Operators steer a balancer by two upright grips, one at each end of a crossbar. This piece carries the right-hand grip. Zero is the bar's end face.

The bar is 30 mm square aluminium with a reamed socket, 20 mm across and 34 deep, in its end. A 9 mm hole for an M8 screw comes down from its top face, 18 mm in. The grip's stem is a 22 mm round bar whose axis crosses yours 124 mm out. Seen from the outer end, looking at the bar, it leans 30° clockwise from vertical. An M8 screw comes through the stem towards the bar.

Allow for a 200 N push at the middle of the grip, 150 mm up the stem. The lean must be right without anyone adjusting it, and must not slip. It's handled all day with bare hands. 40 a year.

The lean is built into the piece. A saddle for the 22 stem is milled across the outer end, and the M8 cross thread in the spigot is turned 30° from it. With the screw tight down through the bar's top, and its head flat on that face, the stem can only stand at its proper angle.

The rod is turned from 25 bar in 6061-T6 and anodised, which stands up to hands better than paint. A 20 spigot, 32 long, fills the socket. At the bar's face the push bends it at 200 × 124 / 785 mm³ = 32 MPa. The twist, 30 N·m, is for the cross screw's clamp to hold: an M8 has 0.5 of play all round in its 9 hole, and the stem would slip about 2° before the shank bore. Friction acts under the head, 15 from the axis, and at the spigot's surface, 10 from it. At 0.15 that takes 30,000 / (0.15 × 25) = 8 kN, and an M8 tightened to 20 N·m gives about 12.

The saddle is 5 deep, so it cradles the stem and keeps it from turning about its screw. The end thread starts 24 deep, and 19 remain below the saddle.

Bare hands meet the rim of the outer end on both sides of the stem, and a sharp corner there would cut them. So the rim is turned with a 0.5 chamfer, before the saddle is milled. The saddle's own edges lie against the stem, which covers them; they are only deburred before the rod is anodised.

CAD program (FreeCAD, mm):

```python
"""Right handle rod. z runs outward from the bar's end face. The stem lies along y; seen from the outer end, the bar's top is 30° anticlockwise from y."""

import math

import FreeCAD as App
import Part
from FreeCAD import Vector

PITCH = {3: 0.5, 4: 0.7, 5: 0.8, 6: 1, 8: 1.25, 10: 1.5, 12: 1.75, 16: 2}
TAP_DRILL = {3: 2.5, 4: 3.3, 5: 4.2, 6: 5, 8: 6.8, 10: 8.5, 12: 10.2, 16: 14.5}
SLIDE = 0.04
BAR_L = 306
ROD_D = 25
HANDLE_X = 277
STEM_D = 22
STEM_LEAN = 30
ROD_SPIGOT_D = 20
ROD_SPIGOT_L = 32
ROD_SCREW = 18
SADDLE = 5
STEM_THREAD = 24
ROD_L = HANDLE_X - BAR_L / 2 - STEM_D / 2 + SADDLE


def polar(radius, angle):
    return radius * math.cos(math.radians(angle)), radius * math.sin(math.radians(angle))


def half_section(*corners):
    """Half the section of a turned piece, through (diameter, z); a third number chamfers that corner."""
    points = [Vector(d / 2, 0, z) for d, z, *_ in corners]
    outline = []
    for i, (d, z, *size) in enumerate(corners):
        point = points[i]
        if size:
            for neighbour in (points[i - 1], points[(i + 1) % len(points)]):
                direction = (neighbour - point).normalize()
                outline.append(point + direction * size[0])
        else:
            outline.append(point)
    return Part.Face(Part.makePolygon(outline + outline[:1]))


def drill_depth(size, depth):
    """A blind thread is drilled three pitches deeper."""
    return depth + round(3 * PITCH[size])


def tapped(size, depth):
    """Cutter for a blind tapped hole that goes down from z = 0."""
    core, deep = TAP_DRILL[size], drill_depth(size, depth)
    section = half_section((0, 0), (size, 0), (size, -depth), (core, -depth), (core, -deep), (0, -deep - core / 2 / math.tan(math.radians(59))))
    return section.revolve(Vector(0, 0, 0), Vector(0, 0, 1), 360)


lean = STEM_LEAN

spigot = ROD_SPIGOT_D - SLIDE
section = half_section((0, -ROD_SPIGOT_L), (spigot, -ROD_SPIGOT_L, 1), (spigot, 0), (ROD_D, 0), (ROD_D, ROD_L, 0.5), (0, ROD_L))  # bare hands meet the outer rim
rod = section.revolve(Vector(0, 0, 0), Vector(0, 0, 1), 360)
rod = rod.cut(tapped(8, STEM_THREAD).translated(Vector(0, 0, ROD_L)))
rod = rod.cut(Part.makeCylinder(STEM_D / 2, 2 * ROD_D, Vector(0, -ROD_D, HANDLE_X - BAR_L / 2), Vector(0, 1, 0)))
screw_dir = Vector(*polar(1, 90 + lean), 0)
rod = rod.cut(Part.makeCylinder(8 / 2, 2 * ROD_D, Vector(0, 0, -ROD_SCREW) - screw_dir * ROD_D, screw_dir))

result = rod
Part.show(result)
```
